This is the pivot of a heavy lever that stops a robot's turning axis at either end of its range.

- Datum: a machined face on an iron casting. Below it is a 40 mm bore, 45 mm deep, with an M12 thread on the same axis in its floor.
- The lever lies on the face. It is a 30 mm plate, faced down to 28 mm in a 64 mm circle round its 40 mm bore, in which the pivot's head must fit. It swings 27° each way and needs about 0.6 mm of end play. It must not lift off.
- At the drive's peak torque the pivot is bent by 0.9 kN m at the datum face.
- In a full-speed crash that rises to about 6 kN m. The pivot may bend then, but must not break, and is replaced afterwards.
- It is greased at assembly, in a dusty hall. One to a robot, 400 a year.

End play must not depend on how hard the screw is tightened, so the pivot bottoms in its bore and sets the play by its own length. Under the head it measures 45 + 28 + 0.6 = 73.6 mm. The 52 mm head, 6 mm thick, keeps the lever down.

The shank is 39.95 mm, which slides into both 40 mm bores. A 13.5 mm hole runs through for an M12 screw.

Bending decides the steel. The drilled shank has a section modulus of 6,180 mm³, so peak drive torque gives 146 MPa. A crash at 6 kN m passes the yield of any ordinary bar. In 42CrMo4, bought hardened and tempered with about 650 MPa yield, the fully plastic moment is 6.6 kN m. The pivot should bend and hold, but the margin is thin and needs a test. It is turned and needs no heat treatment afterwards.

The part in CadQuery (millimetres):

```python
"""Stop pivot."""

import cadquery as cq

LEAD = 0.6                      # lead-in chamfers
CLEAR = {3: 3.4, 4: 4.5, 5: 5.5, 6: 6.6, 8: 9, 10: 11, 12: 13.5, 16: 17.5, 20: 22}

STOP_PIVOT_D = 40
STOP_SUNK = 45
STOP_LEVER_T = 30
STOP_PLAY = 0.6
STOP_FACED = 2
STOP_HEAD_T = 6
STOP_PIVOT_L = STOP_SUNK + STOP_LEVER_T - STOP_FACED + STOP_PLAY

head = (
    cq.Workplane("XY", origin=(0, 0, STOP_PIVOT_L - STOP_SUNK))
    .circle(52 / 2)
    .extrude(STOP_HEAD_T)
    .edges("%CIRCLE")
    .chamfer(LEAD)
)

result = (
    cq.Workplane("XY", origin=(0, 0, -STOP_SUNK))
    .circle((STOP_PIVOT_D - 0.05) / 2)
    .extrude(STOP_PIVOT_L)
    .faces("<Z")
    .edges()
    .chamfer(LEAD)
    .union(head)
    .faces(">Z")
    .workplane()
    .hole(CLEAR[12])
)
```
